- Job: the fuselage length of a 1.6 m UAV that holds the battery, behind the nose. 50 a year.
- Datum: wing leading edge at x 0, z 130; x runs aft, z up, in mm.
- Front, x −193: the nose, 116 wide, z 33 to 142, held by four M3 screws at about y ±45, z 110 and y ±48, z 66.
- Rear, x −18: next segment, 142 wide, z 19 to 168, with two 2 x 8 pins at y ±64, z 62.
- A tray 86 wide lies with its underside at z 48, from x −184 to −20. Two 20 wide straps pass under it at x −166 and −106.
- A hatch covers x −189 to −18 above a line from z 122 to 141. Its 9 wide barb hooks 1.5 forward under the skin at the front.
- Loads: pack of 1.15 kg at 4 g (45 N); launching pull of 120 N on a runner under the belly at x −147.
- Outdoors, full sun, up to 40 °C. Low mass matters.

Low mass and sun point to ASA, printed with a 0.9 mm skin. The bay stands on its nose end, so the hatchway stays open at the top.

The nose screws would tear a thin skin. The front frame is therefore 4 mm thick, and each screw's boss runs out into the skin as a gusset for about another 15 mm. The rear frame, printed last, grows out of the skin on a 5 mm ramp.

The tray rests on two rails at y ±40 with 5 mm wide flanges. A web on the centreline takes the 120 N launching pull from the belly up to the tray. It is notched 4 mm deep where the straps pass.

A 6 mm wide sill, 1.8 mm thick, carries the hatch and stiffens the cut edge. At its front, a block under the skin has a slot for the hatch's barb.

CAD program (CadQuery, mm):

```python
"""Battery bay."""

import math
import cadquery as cq

WALL = 0.9
GLUE = 0.1  # bond line
PIN_D, PIN_L, PIN_SUNK = 2, 8, 0.4  # carbon pins that line up glued pieces; each end of the hole is this much deeper than the pin
FAR = 400  # reaches past any section
NOSE_X, NOSE_Z = -274, 72
HULL_ROWS = [  # x, half width, top, bottom
    (-245, 38, 116, 44), (-193, 58, 142, 33), (-110, 69, 161, 25), (-18, 71, 168, 19), (105, 70, 167, 16),
    (297, 65, 157, 25), (482, 49, 144, 54), (610, 32, 135, 83), (700, 18, 129, 104), (733, 12, 127, 111)]
BACK_FULL, BELLY_FULL = 2.1, 2.5  # 2 is an ellipse, more is fuller
SPLITS = [-193, -18, 105, 297, 482, 610, 732]  # x of the joints between segments
FRAME_W, FRAME_T, FRAME_RAMP = 4, 1.5, 5  # ring at each end of a segment
FRAME_PIN_INSET, FRAME_PIN_ANGLES, FRAME_BOSS_D = 3.2, (-25, 205), 8
NOSE_FRAME_T = 4
NOSE_SCREW_INSET, NOSE_SCREW_ANGLES, NOSE_BOSS_D, NOSE_GUSSET_L = 7, (28, 152, 205, 335), 10, 20
M3_CLEAR = 3.4
FRONT_HATCH = (-189, -18, 122, 141)  # ends, height of the sill there
SILL_W = 6
SILL_T = 1.8
PAD_DEEP, PAD_W = 3.5, 16  # depth of the barb's slot under the crown, and width of the block round it
TONGUE_L = 15
CATCH_REACH = 2.6
BOLT_W = 9
BOLT_T = 6.4
BOLT_PLAY = 0.2
DECK_Z = 48
KEEL_Y = 40
KEEL_FLANGE = 5
KEEL_FLANGE_T = 1.2
CENTRE_KEEL, STRAP_WAY = (-182, 240), 4  # x between which it has its full height; depth of its notches for the straps
STRAP_XS = (-166, -106)
STRAP_W = 20
AFT, SPAN = cq.Vector(1, 0, 0), cq.Vector(0, 1, 0)


def brick(x0, x1, y0, y1, z0, z1):
    return cq.Solid.makeBox(abs(x1 - x0), abs(y1 - y0), abs(z1 - z0), cq.Vector(min(x0, x1), min(y0, y1), min(z0, z1)))


def rod(start, along, d, length):
    return cq.Solid.makeCylinder(d / 2, length, start, along)


def side_prism(outline, y0, y1):
    """An outline in x and z, drawn out along y."""
    return cq.Workplane("XZ", origin=(0, y0, 0)).polyline(outline).close().extrude(y0 - y1).val()


def plan_prism(outline, z0, z1):
    """An outline in x and y, drawn out along z."""
    return cq.Workplane("XY", origin=(0, 0, z0)).polyline(outline).close().extrude(z1 - z0).val()


def group(shapes):
    return cq.Workplane("XY").newObject(shapes)


def curve(point, t0, t1, steps):
    """A spline through point(t), with its true direction at both ends."""
    ts, dt = [t0 + (t1 - t0) * k / steps for k in range(steps + 1)], (t1 - t0) / steps * 1e-3
    ends = [(point(t0 + dt) - point(t0)) * 1e3, (point(t1) - point(t1 - dt)) * 1e3]
    return cq.Edge.makeSpline([point(t) for t in ts], tangents=ends, parameters=list(range(steps + 1)), scale=False)


HULL_LINES = cq.Edge.makeSpline(
    [cq.Vector(*row[1:]) for row in [(NOSE_X, 0, NOSE_Z, NOSE_Z), *HULL_ROWS]],
    parameters=[math.sqrt(x - NOSE_X) for x in [NOSE_X, *(row[0] for row in HULL_ROWS)]])


def hull_at(x, inset=0.0):
    """Half width, top and bottom at x, of the surface that lies inset under the skin."""
    here, beyond = (HULL_LINES.positionAt(math.sqrt(at - NOSE_X), mode="parameter").toTuple() for at in (x, x + 0.01))
    return [a - way * inset * math.hypot(1, (b - a) / 0.01) for a, b, way in zip(here, beyond, (1, 1, -1))]


def oval_point(x, half, top, bottom, angle, full):
    c, s = math.cos(math.radians(angle)), math.sin(math.radians(angle))
    r = (abs(c) ** full + abs(s) ** full) ** (-1 / full)
    return cq.Vector(x, half * r * c, (top + bottom) / 2 + (top - bottom) / 2 * r * s)


def oval(x, half, top, bottom, fulls=(BACK_FULL, BELLY_FULL)):
    return cq.Wire.assembleEdges([
        curve(lambda a: oval_point(x, half, top, bottom, a, full), start, start + 180, 10)
        for start, full in zip((0, 180), fulls)])


def hull_point(x, angle, inset):
    return oval_point(x, *hull_at(x, inset), angle, BACK_FULL if angle % 360 < 180 else BELLY_FULL)


def hull_width(x, z):
    """Half width of the back at height z."""
    half, top, bottom = hull_at(x)
    return half * (1 - abs((2 * z - top - bottom) / (top - bottom)) ** BACK_FULL) ** (1 / BACK_FULL)


def hull(x0, x1, inset=0.0, sections=6):
    u0, u1 = math.sqrt(x0 - NOSE_X), math.sqrt(x1 - NOSE_X)
    xs = [NOSE_X + (u0 + (u1 - u0) * k / (sections - 1)) ** 2 for k in range(sections)]
    return cq.Solid.makeLoft([oval(x, *hull_at(x, inset)) for x in xs])


def ring_frame(x, way, thick=FRAME_T, ramp=0):
    """A frame with its face at x, growing toward way. With a ramp behind it, it prints at the top of a segment."""
    back = x + way * (thick + ramp)
    sections = [oval(at, *hull_at(x, FRAME_W)) for at in (x - way, x + way * (thick if ramp else thick + 1))]
    if ramp:
        sections.append(oval(back + way, *hull_at(back + way, -0.6)))
    return brick(x, back, -FAR, FAR, 0, FAR).cut(cq.Solid.makeLoft(sections, True))


def ramped_frame(x, way):
    """A frame with a ramp behind it, and a lug that rises out of the ramp behind each of its pins."""
    inner, deep, out = -FRAME_BOSS_D / 3, PIN_L / 2 + 1.5, 2 * FRAME_PIN_INSET
    lug = side_prism([(inner, 0), (out, 0), (out, deep + 1.3 * (out - inner)), (inner, deep)], inner, -inner)
    lugs = []
    for angle in FRAME_PIN_ANGLES:
        pin = hull_point(x, angle, FRAME_PIN_INSET)
        lugs.append(lug.moved(cq.Plane(pin, hull_point(x, angle, 0) - pin, AFT * way).location))
    return [ring_frame(x, way, ramp=FRAME_RAMP), *lugs]


def pin_holes(x):
    deep = PIN_L / 2 + PIN_SUNK
    return [rod(hull_point(x, angle, FRAME_PIN_INSET) - AFT * deep, AFT, PIN_D + 2 * GLUE, 2 * deep) for angle in FRAME_PIN_ANGLES]


NOSE_SCREWS = [hull_point(SPLITS[0], angle, NOSE_SCREW_INSET) for angle in NOSE_SCREW_ANGLES]


def nose_lugs(length, gusset):
    """A boss at each nose screw that runs out into frame and skin over its whole width and length, and on up the skin as a gusset."""
    half, out, lugs = NOSE_BOSS_D / 2, 2 * NOSE_SCREW_INSET, []
    web = side_prism([(0, 0), (out, 0), (out, length + gusset), (0, length)], -half, half)
    for at, angle in zip(NOSE_SCREWS, NOSE_SCREW_ANGLES):
        place = cq.Plane(at, hull_point(SPLITS[0], angle, 0) - at, AFT).location
        lugs += [rod(at, AFT, NOSE_BOSS_D, length), web.moved(place)]
    return lugs


def sill_z(hatch, x):
    x0, x1, z0, z1 = hatch
    return z0 + (z1 - z0) * (x - x0) / (x1 - x0)


def over_sill(hatch, low, high=FAR, past=0.0):
    """What lies between two heights over a hatch's sill."""
    ends = (hatch[0] - past, hatch[1] + past)
    return side_prism([(x, sill_z(hatch, x) + low) for x in ends] + [(x, sill_z(hatch, x) + high) for x in ends[::-1]], -FAR, FAR)


def hatchway(hatch, low, high):
    """The opening that the sill and the hatch's rim leave."""
    x0, x1 = hatch[:2]
    xs = [x0 + (x1 - x0) * k / 6 for k in range(7)]
    edge = [(x, hull_width(x, sill_z(hatch, x)) - SILL_W) for x in xs]
    return plan_prism(edge + [(x, -y) for x, y in edge[::-1]], 0, FAR).intersect(over_sill(hatch, low, high, 1))


def crown(x, length):
    """A plane on the back at x, whose X runs aft along the skin and whose Z points out."""
    here, there = cq.Vector(x, 0, hull_at(x)[1]), cq.Vector(x + length, 0, hull_at(x + length)[1])
    along = (there - here).normalized()
    return cq.Plane(here, along, along.cross(SPAN))


def tongue_place(hatch):
    """The place of the hatch's barb, moved along the skin until the top of its slot starts at the seam."""
    plane = crown(hatch[0], TONGUE_L)
    return plane.location * cq.Location(cq.Vector(PAD_DEEP * plane.zDir.x / plane.xDir.x, 0, 0))


def keeper(place):
    """The block under the back that the hatch's barb enters."""
    deep = PAD_DEEP + BOLT_T + 2.8
    return side_prism([(0, 2), (0, -deep), (-5, -deep), (-7 - deep, 2)], -PAD_W / 2, PAD_W / 2).moved(place)


def keeper_slot(place):
    half = BOLT_W / 2 + BOLT_PLAY
    return brick(-CATCH_REACH - 0.8, 6, -half, half, -PAD_DEEP - BOLT_T - 2 * BOLT_PLAY, -PAD_DEEP + 0.05).moved(place)


def keels():
    """Two T rails on the belly that carry the tray."""
    webs = [brick(-FAR, FAR, y - WALL / 2, y + WALL / 2, 0, DECK_Z - 1) for y in (-KEEL_Y, KEEL_Y)]
    return webs + [brick(-FAR, FAR, y - KEEL_FLANGE / 2, y + KEEL_FLANGE / 2, DECK_Z - KEEL_FLANGE_T, DECK_Z) for y in (-KEEL_Y, KEEL_Y)]


def centre_keel():
    """A web over the runner that takes a landing, and the launching pull, from the belly up to the tray. It is notched for the straps. What lies aft of x -18 belongs to the next segments."""
    (x0, x1), half, low = CENTRE_KEEL, STRAP_W / 2, DECK_Z - STRAP_WAY
    notches = [corner for x in STRAP_XS for corner in ((x - half - STRAP_WAY, DECK_Z), (x - half, low), (x + half, low), (x + half + STRAP_WAY, DECK_Z))]
    return side_prism([(x0 - DECK_Z, 0), (x0, DECK_Z), *notches, (x1, DECK_Z), (x1 + DECK_Z, 0)], -WALL / 2, WALL / 2)


x0, x1 = SPLITS[0:2]
barb = tongue_place(FRONT_HATCH)
room = (
    cq.Workplane(obj=hull(x0, x1, WALL, 8))
    .cut(group([ring_frame(x0, 1, NOSE_FRAME_T), *ramped_frame(x1, -1)]))
    .cut(group(nose_lugs(NOSE_FRAME_T, NOSE_GUSSET_L)))
    .cut(group([*keels(), centre_keel(), over_sill(FRONT_HATCH, -SILL_T, 1), keeper(barb)]))
)
bay = (
    cq.Workplane(obj=hull(x0, x1, 0, 8))
    .cut(room)
    .cut(group([over_sill(FRONT_HATCH, 0), hatchway(FRONT_HATCH, -SILL_T - 0.5, 2)]))
    .cut(group([keeper_slot(barb)]))
    .cut(group([rod(at, AFT, M3_CLEAR, NOSE_FRAME_T) for at in NOSE_SCREWS] + pin_holes(x1)))
    .cut(group([rod(at + AFT * NOSE_FRAME_T, AFT, 6.4, NOSE_GUSSET_L) for at in NOSE_SCREWS]))  # room for the heads
)

result = bay
```
